A toy robot's legs swing in opposite step because this piece couples them: as one thigh goes forward, it sends the other back. Datum: its own upright axis, at the height of the thigh slots' contact; mm.
- It hangs on a fixed post, Ø5, which comes down from 3.1 above the datum to 0.1 below it. The post's shoulder is at 3.1.
- A rib 3.8 below the datum is all that can keep it from falling off.
- Each thigh has an upright slot 5.8 wide, and is met 18 from the axis. The thighs tilt 21° as they swing.
- On the way out it passes through walls whose outer faces are 12.6 from the axis. An edge there, 6.08 behind the axis, must stop it at 15° of turn.
- A push on a foot puts 100 N fore or aft on one slot while it is at the stop.
- 200,000 a year, greased.

Both thighs tilt while the piece turns flat, so its ends must be balls: 5.4 mm in the 5.8 mm slots. It slides at the post, slots and stop, so I mould it in acetal, parted at mid-height.

The arm is 3.2 mm thick. The stop fixes its width: at 15°, a corner 12.6 mm out and 2.9 mm from the middle lies 12.6 sin 15° + 2.9 cos 15° = 6.06 mm back, just at the edge. Towards the hub the half width grows to 3.8 mm, because the bending grows. At the hub's rim 100 N x 13.7 mm over 24 mm³ is 57 MPa. Acetal yields near 65, so little could be taken off. Outside the wall it narrows to 4 mm to let the balls stand free.

The hub is 8.6 mm across, with a blind bore of 5.2 mm, 3.3 mm deep. Its lower end is a blunt tip 3.1 mm below the datum, 0.7 mm over the rib, so it keeps most of its hold on the post.

The part in CadQuery (millimetres):

```python
"""Rocker."""

import cadquery as cq

PLAY = 0.2  # running play of moulded bearings
CRADLE_POST = (5, 3.2)
ROCKER_ARM, ROCKER_T, ROCKER_BALL, ROCKER_HUB = 18, 3.2, 5.4, (8.6, 3, -3.1)  # the hub: across, top and tip
ROCKER_BAR = [(0, 3.8), (12.6, 2.9), (15.6, 2), (ROCKER_ARM, 2)]  # x, half width


def revolved(profile):
    """Revolves (radius, z) corners about z."""
    return cq.Workplane("XZ").polyline(profile).close().revolve(360, (0, 0, 0), (0, 1, 0))


(hub, top, tip), bore, t = ROCKER_HUB, (CRADLE_POST[0] + PLAY) / 2, ROCKER_T / 2
flank = [(-x, w) for x, w in ROCKER_BAR[:0:-1]] + ROCKER_BAR

bar = (
    cq.Workplane("XY")
    .polyline([(x, -w) for x, w in flank] + flank[::-1])
    .close()
    .extrude(t, both=True)
    .faces("|Z")
    .edges()
    .chamfer(0.6)
)
boss = revolved([(0, tip), (1, tip), (hub / 2 - 0.6, 0.3 - t), (hub / 2, 0), (hub / 2 - 0.1, top), (0, top)])
balls = cq.Workplane("XY").pushPoints([(-ROCKER_ARM, 0), (ROCKER_ARM, 0)]).sphere(ROCKER_BALL / 2)
socket = revolved([
    (0, top),
    (bore + 0.3, top),
    (bore, top - 0.3),
    (bore, top - CRADLE_POST[1] - 0.1),
    (0, top - CRADLE_POST[1] - 0.1),
])

result = bar.union(boss).union(balls).cut(socket)
```
